Between a robot joint's gear and the next link sits this piece, which passes on up to 207 N m and has to let the joint be hung on and locked from outside. Measured from the floor of the link's port, a recess 114 across and 5 deep, twelve M5 hexagon screws with 9 mm washers already stand on a 101 circle at 15°, 45° and so on, clamp at a height of 6 with 6 kN each, and can't be taken out; an M2.5 locating screw comes through the port's lip at 0° and height 2.5. On the other side the gear's output ring, 84.96 across with a 62.4 bore, lies at height 9, takes sixteen M4 screws on a 77 circle and must not leak grease, while a plate 36 x 2.5 with a 20 mm hub closes the middle by four M2.5 screws on a 27 circle; 1,500 a year.

The standing screws decide the shape. Each gets a keyhole: a 10 mm hole that its washer passes, and a slot 5.5 wide that runs 10° round the circle. After the twist a washer has only about 28 mm² under it, so 6 kN gives over 200 MPa. That is too near the yield of 6061, and I take 7075, turned and then milled.

The rim is 6 thick and 113.9 across, an easy fit in the port. The locating screw's M2.5 hole runs into the side of the keyhole at 355° after 2.7 mm. Six whole turns are left, enough for a screw that only locates. I have the hole drilled and tapped before the keyholes are milled, as drill and tap would otherwise run off into the gap; the tap then goes through once more by hand, to clear the cutter's burr from the thread. The hub is 9 thick, and a lip 2 high with an 85 mm bore centres the gear's ring. Sixteen M4 heads sink 4.3 deep, so that the face lies flat on the port's floor. To carry 207 N m by friction at 0.15 they need 207 / (0.15 x 0.0385 x 16) = 2.2 kN each, which is easy for an M4.

An O-ring groove, 2 wide and 1.2 deep on a 67.5 circle, lies between the ring's bore and the screws, and keeps the grease in there. The plate's hub has an O-ring of its own, but the plate's four M2.5 holes run right through to the grease, so their screws go in with thread locker, which also seals the threads.

The part in CadQuery (millimetres):

```python
"""Large output flange. Its face on the port's floor is at z = -77, as z = 0 is the joint's origin; +z looks toward the gear."""

import math
import cadquery as cq

WIDE_SLIP = 0.1
EDGE = 0.4  # lead-in
PITCH = {2: 0.4, 2.5: 0.45, 3: 0.5, 4: 0.7, 5: 0.8, 6: 1, 8: 1, 12: 1, 30: 1}
CLEAR = {2.5: 2.9, 3: 3.4, 4: 4.5, 5: 5.5, 6: 6.6, 8: 9}
SOCKET_HEAD = {2: (3.8, 1.5), 2.5: (4.5, 2), 3: (5.5, 2.5), 4: (7, 3), 5: (8.5, 4), 6: (10, 5), 8: (13, 6)}  # across, key
O_RING_GROOVE = {0.8: (1, 0.6), 1: (1.3, 0.8), 1.5: (2, 1.2)}  # by cord: wide, deep
DRILL_POINT = 140
GAP, RECESS, FLANGE_T, TWIST = 8, 5, 6, 10  # spanner gap, depth of a port, keyhole flange, degrees of a keyhole
LOCATOR = 2.5
PLATE_T = 2.5

rim = -64  # the output end
spigot = 114
coupling = (5, 101, tuple(range(15, 360, 30)))  # screw, circle, angles
keyhole = 10
plate = (36, 27, 20)  # centre plate, its screw circle, its hub
gear_screw = 4
spline = 85  # across
spline_screws = (77, 16)  # circle, count
hub_t = 9  # of the output flange
spline_seal = (66, 1.5)  # bore, cord

face = rim - GAP - RECESS
spline_z = face + hub_t


def polar(radius, angle):
    return radius * math.cos(math.radians(angle)), radius * math.sin(math.radians(angle))


def output_flange_section():
    """The closed half section (radius, z), with a lead-in at every square outer corner."""
    outside, lip, seat = (spigot - WIDE_SLIP) / 2, (spline + 2.5) / 2, spline / 2
    pocket, hub = (plate[0] + 0.4) / 2, plate[2] / 2
    shoulder, top, floor = face + FLANGE_T, spline_z + 2, face + PLATE_T
    lip_edge = min(EDGE, 0.3 * (lip - seat))
    return [
        (pocket + EDGE, face), (outside - EDGE, face),
        (outside, face + EDGE), (outside, shoulder - EDGE),
        (outside - EDGE, shoulder), (lip, shoulder),
        (lip, top - lip_edge), (lip - lip_edge, top),
        (seat + lip_edge, top), (seat, top - lip_edge),
        (seat, spline_z), (hub + EDGE, spline_z),
        (hub, spline_z - EDGE), (hub, floor + EDGE),
        (hub + EDGE, floor), (pocket, floor),
        (pocket, face + EDGE),
    ]


def keyhole_cutter():
    """One keyhole, its slot starting on +x."""
    screw, circle, _ = coupling
    middle, half = circle / 2, CLEAR[screw] / 2
    inner, outer = middle - half, middle + half
    return (
        cq.Workplane("XY", origin=(0, 0, face))
        .moveTo(*polar(inner, TWIST))
        .threePointArc(polar(inner, TWIST / 2), (inner, 0))
        .threePointArc((middle, -half), (outer, 0))
        .threePointArc(polar(outer, TWIST / 2), polar(outer, TWIST))
        .close()
        .extrude(FLANGE_T)
        .pushPoints([polar(middle, TWIST)])
        .circle(keyhole / 2)
        .extrude(FLANGE_T)
    )


def groove_ring(bore, cord):
    """The groove for an O-ring in a flat face, sunk under the spline's seat."""
    circle, (width, depth) = bore + cord, O_RING_GROOVE[cord]
    return (
        cq.Workplane("XY", origin=(0, 0, spline_z))
        .circle((circle + width) / 2)
        .circle((circle - width) / 2)
        .extrude(-depth)
    )


def locator_hole():
    """The tapped hole of the locating screw, with its drill point."""
    mouth, depth = spigot / 2, 5.5
    core = LOCATOR - PITCH[LOCATOR]
    drilled = depth + 1.6 * PITCH[LOCATOR]
    tip = core / 2 / math.tan(math.radians(DRILL_POINT / 2))
    return (
        cq.Workplane("XZ", origin=(0, 0, face + RECESS / 2))
        .polyline([
            (mouth, 0), (mouth, LOCATOR / 2), (mouth - depth, LOCATOR / 2),
            (mouth - depth, core / 2), (mouth - drilled, core / 2), (mouth - drilled - tip, 0),
        ])
        .close()
        .revolve(360, (0, 0, 0), (1, 0, 0))
    )


flange = cq.Workplane("XZ").polyline(output_flange_section()).close().revolve(360, (0, 0, 0), (0, 1, 0))

# In the shop the locating screw's hole is drilled and tapped before the keyholes are milled, as it runs into the side of one
cutter = keyhole_cutter()
for angle in coupling[2]:
    flange = flange.cut(cutter.rotate((0, 0, 0), (0, 0, 1), angle))

flange = flange.cut(groove_ring(*spline_seal))

# spline screws
flange = (
    flange.faces("<Z").workplane(origin=(0, 0, face))
    .polarArray(spline_screws[0] / 2, 0, 360, spline_screws[1])
    .cboreHole(CLEAR[gear_screw], SOCKET_HEAD[gear_screw][0] + 0.5, gear_screw + 0.3)
)

# plate screws
flange = (
    flange.faces("<Z").workplane(origin=(0, 0, face))
    .polarArray(plate[1] / 2, 45, 360, 4)
    .hole(2.5)
)

flange = flange.cut(locator_hole())

result = flange
```
